This piece closes a window 30.5 mm long and about 18 mm high in a switch housing and guides the light switch behind it. From the middle of its inner floor, a carrier reaching 7.1 mm left, 5.5 mm right and 6.7 mm up and down, 4.8 mm thick, slides 4 mm each way and must rest in three places; a 3 mm ball, 4.7 mm left, presses upward from its top edge with 5.1 N. Through the floor pass the carrier's stem, 2.3 × 5.4 mm, and two prongs 3.8 mm wide and 0.9 mm thick, their outer faces 5.85 mm above and below the middle, with 0.4 mm barbs. A contact board, 21.6 × 14.4 × 1.6 mm, must be held with its face 5.4 mm in, without screws; housing ribs back the floor's ends, except at the top right corner, where a partition about 12.5 mm right stands 1.3 mm behind the inner floor, and a post for a 2.6 mm screw ends 12 mm left, 8.7 mm down and 16.3 mm in, its end face turned 9° to the slide. The thumb may shove with 100 N, and 100,000 are made yearly.

The board has to snap in, so the walls must spring: nylon. The mould's core can't reach under the hooks, so blades reach through slots in the floor to form them. The prongs run in the same slots.

The floor is 1.2 mm thick and 32.6 mm long, overlapping the window by about 1 mm at each end. A trough with 1.6 mm walls stands on it, 0.2 mm clear of the carrier on each side.

The upper wall is thickened to 2.7 mm for three notches, 1 mm deep and 4 mm apart. Their 26° flanks meet in sharp crests, so the ball has no flat place to rest between positions. A ramp above the right-hand notch presses the ball in as the carrier is laid down.

Two hooks overlap the board by about 0.45 mm. A 1.3 mm ear, turned 9° to lie flat on the post, takes the screw, and a slide forms its hole. At 1.7 mm, its upper face would overhang the lower left corner of the board's seat by 0.3 mm, which would trap the mould's core, and the board's own corner by 0.1 mm. At 1.3 mm, it clears the seat by 0.08 mm.

The part in CadQuery (millimetres):

```python
"""Light case. The floor of the slider's recess.

The origin is the middle of the inner floor; x points right, y down and z into the housing.
"""

from math import cos, radians, tan
import cadquery as cq

DRAFT = 1
FINE_DRAFT = 0.5
PLAY = 0.2  # on each side of a moulded piece that slides
DEPTH = 22.3
SWEEP, LEAN = 8, 9  # the front turns toward the thumb; the slider climbs to the right
SET_BACK = 5.3
SCREW_HOLE = 2.9
LUGS = (-14.3, -4.4)
LUG_DEPTH = 14.3
BOARD_T = 1.6
BALL_D, BALL_BORE = 3, 3.2
EAR_T = 1.3  # at 1.7 the ear would overhang a corner of the board's seat and trap the core
LIGHT_AT, STEP = (-21.3, 5.1, 3.7), 4
WINDOW_TOP = -9.1
PRONG_W = 3.8
PRONG_T = 0.9
PRONG_Y = 5.85
STEM_W = 2.3
STEM_H = 5.4
CARRIER_X = (-7.1, 5.5)
CARRIER_H = 13.4
LIGHT_BALL_X = -4.7
NOTCH, NOTCH_RAMP, NOTCH_WALL = 1, 26, 2.7  # the notches meet in sharp crests
CASE_X, CASE_Y = (CARRIER_X[0] - STEP - PLAY, CARRIER_X[1] + STEP + PLAY), CARRIER_H / 2 + PLAY
CASE_WALL, PLATE_T, PLATE_L, LEDGE, LIGHT_FACE = 1.6, 1.2, 32.6, 0.4, 5.4
PLATE_TOP, CORNER_X, CORNER_T = WINDOW_TOP - 1.2, 13.2, 1.3  # a block at the top right corner bears on the partition
HOOKS, HOOK_W, HOOK_BARB = ((3.3, -1, 1.7), (-0.8, 1, 0)), 2.6, 0.55  # x, side, and the run-out of the recess under it, if a corner of the carrier passes there
LIGHT_POST = -15.6  # top of the post under the case's ear, in the housing's frame, where z points up
LIGHT_BALL_Y = -(CASE_Y + NOTCH) + BALL_D / 2 / cos(radians(NOTCH_RAMP))
START_AT = (-17.5, 23.6, SET_BACK + 0.4)
UPRIGHT = cq.Location((0, 0, 0), (1, 0, 0), -90)
FRONT = cq.Location((0, -DEPTH, 0), (0, 0, 1), SWEEP) * UPRIGHT
LIGHT = FRONT * cq.Location(LIGHT_AT, (0, 0, 1), -LEAN)
START = FRONT * cq.Location(START_AT)
LUG_AT = [(START * cq.Location((x, 0, LUG_DEPTH))).toTuple()[0] for x in LUGS]
LIGHT_EAR = LIGHT.inverse * cq.Location((LUG_AT[0][0], LUG_AT[0][1], LIGHT_POST), (0, 0, 1), SWEEP)


def rect(x0, x1, y0, y1, z=0):
    """A rectangle between two corners, at level z."""
    return cq.Workplane("XY", origin=((x0 + x1) / 2, (y0 + y1) / 2, z)).rect(x1 - x0, y1 - y0)


def ear(length, thick, on, width=6.4):
    """A tab for a 2.6 mm screw. It lies on z = 0 of the frame, and comes from `length` along -y."""
    lean = length * tan(radians(FINE_DRAFT))
    root = on * UPRIGHT * cq.Location((0, -thick / 2, -length))
    tab = cq.Workplane(cq.Plane(root)).rect(width + 2 * lean, thick + 2 * lean).extrude(length + 3, taper=FINE_DRAFT)
    hole = cq.Workplane(cq.Plane(on * cq.Location((0, 0, -0.5)))).circle(SCREW_HOLE / 2).extrude(thick + 1)
    return tab.cut(hole)


(x0, x1), y, rim = CASE_X, CASE_Y + CASE_WALL, LIGHT_FACE + BOARD_T
flank, lean, off = NOTCH / tan(radians(NOTCH_RAMP)), rim * tan(radians(FINE_DRAFT)), LIGHT_BALL_X + STEP
seat, thick = CASE_Y + LEDGE, CASE_Y + NOTCH_WALL

plate = rect(-PLATE_L / 2, PLATE_L / 2, PLATE_TOP, y).extrude(-PLATE_T).edges("|Z").fillet(0.5)
walls = (
    cq.Workplane("XY")
    .polyline([
        (x0 - CASE_WALL, y),
        (x0 - CASE_WALL, -y),
        (x0, -thick),
        (off + 2.2, -thick),
        (off + 2.8, -y),
        (x1 + CASE_WALL, -y),
        (x1 + CASE_WALL, y),
    ])
    .close()
    .extrude(rim, taper=FINE_DRAFT)
)
stem_slot = (
    cq.Workplane("XY")
    .rect(2 * STEP + STEM_W + 0.8, STEM_H + 2 * PLAY)
    .extrude(-PLATE_T)
    .edges("|Z")
    .fillet(0.5)
)
case = (
    plate.union(walls)
    .union(rect(x1 - 1, CORNER_X, PLATE_TOP, -4.5).extrude(CORNER_T, taper=FINE_DRAFT))
    .union(ear(LIGHT_EAR.toTuple()[0][2] - LIGHT_FACE + 1, EAR_T, LIGHT_EAR))
    .cut(rect(x0 - lean, x1 + lean, -CASE_Y - lean, CASE_Y + lean, rim).extrude(-rim, taper=FINE_DRAFT))
    # the board's seat, deep enough for the hooks to close
    .cut(rect(x0 - LEDGE, x1 + LEDGE, -seat, seat, rim).extrude(LIGHT_FACE - PLAY - rim))
    .cut(stem_slot)
)

for k in (-1, 0, 1):
    x, low = LIGHT_BALL_X + k * STEP, -CASE_Y - NOTCH - lean * 0.7
    notch = (
        cq.Workplane("XY", origin=(0, 0, rim))
        .polyline([(x, low), (x + 1.12 * flank, low + 1.12 * NOTCH), (x - 1.12 * flank, low + 1.12 * NOTCH)])
        .close()
        .extrude(-rim, taper=FINE_DRAFT)
    )
    case = case.cut(notch)

# this ramp presses the ball in as the carrier is laid in
ramp = (
    cq.Workplane("YZ", origin=(x0, 0, 0))
    .polyline([(-CASE_Y + 1, 3.2), (LIGHT_BALL_Y - BALL_D / 2, 3.2), (0.6 - thick, rim), (-CASE_Y + 1, rim)])
    .close()
    .extrude(x1 - x0)
    .intersect(cq.Workplane("XY", origin=(off, -CASE_Y, rim)).rect(BALL_BORE, 8).extrude(-rim, taper=DRAFT))
)
case = case.cut(ramp)

for x, side, run_out in HOOKS:  # the long walls spring aside as the board goes in
    left, right = x - HOOK_W / 2, x + HOOK_W / 2
    recess = [(left, seat + lean), (right, seat + lean), (right + run_out, CASE_Y - 0.1), (left, CASE_Y - 0.1)]
    case = case.cut(
        cq.Workplane("XY").polyline([(a, side * b) for a, b in recess]).close().extrude(rim, taper=FINE_DRAFT)
    )
    hook = [(seat - HOOK_BARB, rim), (y - lean, rim), (y - 0.2, rim + 1.6), (seat + 0.1, rim + 1.6), (seat - HOOK_BARB, rim + 0.4)]
    case = case.union(
        cq.Workplane("YZ", origin=(left + lean, 0, 0))
        .polyline([(side * a, b) for a, b in hook])
        .close()
        .extrude(right - left - 2 * lean)
    )
    # for a prong, and to mould the hook
    near, far = sorted((side * (PRONG_Y - PRONG_T - 0.5), side * (seat + lean)))
    case = case.cut(rect(-STEP - PRONG_W / 2 - 0.4, STEP + PRONG_W / 2 + 0.4, near, far).extrude(-PLATE_T))

result = case
```
